Two pistons run side by side in the barrel of a rotary air actuator and turn one pinion between them. Air acts on them from one end only. This part covers the other end, keeps dirt out, and must never let pressure build up behind the pistons, whose seals may leak a little.

The barrel's end face is 40 mm wide and 34 high, with 2.5 mm bevels at the corners. Measured from its centre, the two 14 mm bores are at 10 mm left and right. Four M3 threads, 7 mm deep, are at 14.5 mm sideways and 11.5 mm up and down.

The pistons always move in opposite directions, at 17.5 mm/s, and come within 1.1 mm of the end face without touching anything. A cover sheet surrounds this end; its opening leaves 5 mm at each side of the barrel and 0.5 mm above it. We build 300 actuators a year.

Nothing presses on this cap, so it is a plain plate, 4 mm thick, milled from 6061 and anodised. It has the barrel's own outline, which passes the cover's opening.

When one piston comes back, the other moves away by the same amount. The air behind them therefore only has to change sides. A slot in the inner face, 5 mm wide and 1.5 deep, runs from one bore's centre to the other's. It passes 154 mm² × 17.5 mm/s = 2.7 cm³/s through 7.5 mm², at about 0.4 m/s, so it hardly resists.

A 2 mm hole in the middle of the slot leads outside. Equal pressure behind both pistons cancels at the pinion, but without this hole, air that leaks past the seals could collect here and press on the cap and its screws. For the same reason the cap has no seal.

Four countersunk M3 screws hold it and leave the outside flat.

The part in CadQuery (millimetres):

```python
"""End cap."""

import cadquery as cq

SIDES = (-1, 1)
CLEAR = {2.5: 2.9, 3: 3.4, 4: 4.5, 5: 5.5}
BARREL_D = 40
BARREL_H = 34
BARREL_EDGE = 2.5
END_CAP_T = 4
VENT_SLOT, VENT_D = (5, 1.5), 2  # they join and vent the rooms behind the pistons
CAP_SCREWS = [(sy * 14.5, sz * 11.5) for sy in SIDES for sz in SIDES]
MODULE = 1
TEETH = 20
PITCH_R = MODULE * TEETH / 2  # each rack's pitch line is its piston's axis


def barrel_section(x):
    return cq.Workplane("YZ", origin=(x, 0, 0)).sketch().rect(BARREL_D, BARREL_H).vertices().chamfer(BARREL_EDGE).finalize()


cap = (
    barrel_section(-END_CAP_T)
    .extrude(END_CAP_T)
    .faces(">X")
    .workplane(origin=(0, 0, 0))
    .slot2D(2 * PITCH_R + VENT_SLOT[0], VENT_SLOT[0])
    .cutBlind(-VENT_SLOT[1])
    .faces(">X")
    .workplane(origin=(0, 0, 0))
    .pushPoints([(0, 0)])
    .hole(VENT_D)
    .faces("<X")
    .workplane(origin=(-END_CAP_T, 0, 0))
    .pushPoints(CAP_SCREWS)
    .cskHole(CLEAR[3], 2.24 * 3, 90)
)

result = cap
```
